This piece joins the right boom of a drone to its tail, which rises inward from the boom at 45°. 100 a year.

Measure y aft from the tail's leading edge, along the boom's axis. In front, at y -33, a metal coupling seats against it: its shank is 25.85 mm in diameter and 25 mm long, and is glued in. A 2 mm dowel crosses that joint upright, 14.5 mm behind the face.

The tail panel starts 30 mm up the slope. Its section is symmetric, 215 mm chord, 10% thick plus 0.7 mm skins, and is set 2.8° nose down about y 120. From it come a 10 mm spar tube at y 57, reaching to 12 mm from the boom's axis, and a 2 mm hinge pin at y 172 that stands out 7 mm. A three-core lead must get from the coupling into the panel near y 92.

The panel brings about 30 N of side load at mid-slope, 250 mm up.

Two directions meet here, square to each other and with a 2.8° twist between them, plus a cable that turns the corner inside. Printing makes that in one piece; I use ASA for the sun.

The body is a 30 mm round on the boom's axis. It stays full for 95 mm, then tapers to 9 mm just behind the trailing edge. The coupling's bore is 26.1 mm, which leaves room for glue and a wall of nearly 2 mm. The bore keeps that width for 95 mm and then narrows with the body; behind the coupling it is the cable's way.

A stub with the tail's own section grows out of the body at the panel's setting, and ends flush with the skins. As far aft as y 157 it is hollowed to 2 mm walls, except for a block 20 mm wide round the spar; behind that it stays solid for the hinge pin. In the block a 10.2 mm hole holds about 17 mm of tube, which takes most of the 30 N. A slot of 64 × 9 mm leads the cable up into the panel. The dowel and hinge-pin holes are drilled to 2.1 mm.

CAD program (build123d, mm):

```python
"""Tail foot."""

import functools
import math
from build123d import *

FOOT_FROM = 872
SLEEVE_COLLAR_L = 22
SLEEVE_BORE = 22
SLEEVE_DOWEL_Z = -36.5
SEAT_PLAY = 0.2  # a tube bonded in a cut hole
FLAP_CHORD = 43
PIN_L = 16
PIN_DEPTH = 9
PIN_HOLE = 2.1
TAIL_FOIL = ((0.012, 45), (0.08, 20), (0.3, 7), (1.0, 0), (None, -4.1))
TAIL_LE = 905
TAIL_CHORD = 215
TAIL_SLOPE = 45
TAIL_SKIN = 0.7
TAIL_SETTING, TAIL_PIVOT = 2.8, 120  # its sections are set nose down, which trims the aircraft in cruise
TAIL_FROM = 30
TAIL_TUBE = (10, 8)
TAIL_TUBE_Y = 57
TAIL_WAY = 92
FOOT_D, FOOT_TAPER, FOOT_TIP, FOOT_SEAT, FOOT_WALL = 30, 95, 9, 26.1, 2
ON = (Align.CENTER, Align.CENTER, Align.MIN)


def polar(r, angle):
    return r * math.cos(math.radians(angle)), r * math.sin(math.radians(angle))


def tan(angle):
    return math.tan(math.radians(angle))


def at(origin, z_dir=(0, 0, 1), x_dir=None):
    return Plane(origin=origin, x_dir=x_dir, z_dir=z_dir).location


def foil_arcs(foil, chord):
    """Centre, radius and the two headings of each arc of one side. The last radius brings the straight run to the trailing edge."""
    y, z, was, arcs = 0, 0, 90, []
    for share, heading in foil:
        (c0, s0), (c1, s1) = polar(1, was), polar(1, heading)
        r = share * chord if share else ((y - chord) * s1 / c1 - z) / (c1 - c0 - (s0 - s1) * s1 / c1)
        arcs.append((Vector(y + r * s0, z - r * c0), r, was, heading))
        y, z, was = y + r * (s0 - s1), z + r * (c1 - c0), heading
    return arcs


def foil_height(foil, chord, y, out=0):
    for centre, r, _, heading in foil_arcs(foil, chord):
        if y <= centre.X + polar(r + out, heading + 90)[0]:
            return centre.Y + math.sqrt(max((r + out) ** 2 - (y - centre.X) ** 2, 0))
    return (y - chord) * tan(heading) + out / polar(1, heading)[0]


def foil_edges(foil, chord, side, out=0, short=0):
    """One side of a section from the nose aft, standing out from the core and ending short of the trailing edge."""
    edges = []
    for centre, r, was, heading in foil_arcs(foil, chord):
        points = [centre + Vector(*polar(r + out, a + 90)) for a in (was, (was + heading) / 2, heading)]
        edges.append(Edge.make_three_point_arc(*[(p.X, side * p.Y) for p in points]))
    return [*edges, Edge.make_line(edges[-1] @ 1, (chord - short, side * foil_height(foil, chord, chord - short, out)))]


def airfoil(upper, lower, chord, out=0, short=0):
    top, bottom = foil_edges(upper, chord, 1, out, short), foil_edges(lower, chord, -1, out, short)
    return Wire([*top, Edge.make_line(top[-1] @ 1, bottom[-1] @ 1), *bottom])


SETTING = Pos(0, TAIL_PIVOT, 0) * Rot(TAIL_SETTING, 0, 0) * Pos(0, -TAIL_PIVOT, 0)
SKIN_SHORT = 2  # the skins end where the core is still a bond line thick
SOCKET_DOWEL = -SLEEVE_DOWEL_Z - SLEEVE_COLLAR_L  # from the foot's front face


def tail_face(out=TAIL_SKIN, short=SKIN_SHORT):
    return Face(airfoil(TAIL_FOIL, TAIL_FOIL, TAIL_CHORD, out, short))


FOOT_DOWEL = at((0, FOOT_FROM - TAIL_LE + SOCKET_DOWEL, 0), (polar(1, 90 - TAIL_SLOPE)[0], 0, polar(1, 90 - TAIL_SLOPE)[1]))  # it stands upright
FOOT_HINGE = SETTING * at((TAIL_FROM, TAIL_CHORD - FLAP_CHORD, 0), (1, 0, 0))


@functools.cache
def make_tail_foot():
    """The right one. Its body lies on the boom's axis, and its stub at the tail's setting. x runs up the slope and y aft, so upright lies midway between x and z."""
    front, back, r = FOOT_FROM - TAIL_LE, TAIL_CHORD + 8, FOOT_D / 2
    root, top = (Plane(SETTING * Plane.YZ.offset(x).location) for x in (0, TAIL_FROM))
    with BuildPart() as foot:
        with BuildSketch():
            with BuildLine():
                Polyline((FOOT_TIP / 2, back), (0, back), (0, front), (r, front), (r, front + FOOT_TAPER))
                TangentArc((r, front + FOOT_TAPER), (FOOT_TIP / 2, back), tangent=(0, 1))
            make_face()
        revolve(axis=Axis.Y)
        with BuildSketch(root):
            add(tail_face())
        extrude(amount=TAIL_FROM)
        with BuildSketch():  # the sleeve's seat, and the cable's way behind it
            Polygon((0, front), (FOOT_SEAT / 2, front), (FOOT_SEAT / 2, front + FOOT_TAPER), (SLEEVE_BORE / 2, TAIL_WAY + 35), (8, back - 55), (4, back - 12), (0, back - 12), align=None)
        revolve(axis=Axis.Y, mode=Mode.SUBTRACT)
        with BuildSketch(top):  # hollow ahead of the spar and behind it
            add(tail_face(TAIL_SKIN - FOOT_WALL, FLAP_CHORD + 15))
            with Locations((TAIL_TUBE_Y, 0)):
                Rectangle(TAIL_TUBE[0] + 5 * FOOT_WALL, FOOT_D, mode=Mode.SUBTRACT)
        extrude(amount=r - TAIL_FROM, mode=Mode.SUBTRACT)
        with BuildSketch(top):
            with Locations((TAIL_WAY + 16, 0)):
                SlotOverall(64, 9)
        extrude(amount=-TAIL_FROM, mode=Mode.SUBTRACT)
        with Locations(FOOT_DOWEL):
            Cylinder(PIN_HOLE / 2, FOOT_D, align=ON, mode=Mode.SUBTRACT)
        with Locations(SETTING * at((TAIL_FROM, TAIL_TUBE_Y, 0), (1, 0, 0))):
            Hole((TAIL_TUBE[0] + SEAT_PLAY) / 2, TAIL_FROM)
        with Locations(FOOT_HINGE):
            Hole(PIN_HOLE / 2, PIN_L - PIN_DEPTH + 1)
    return foot.part


result = make_tail_foot()
```
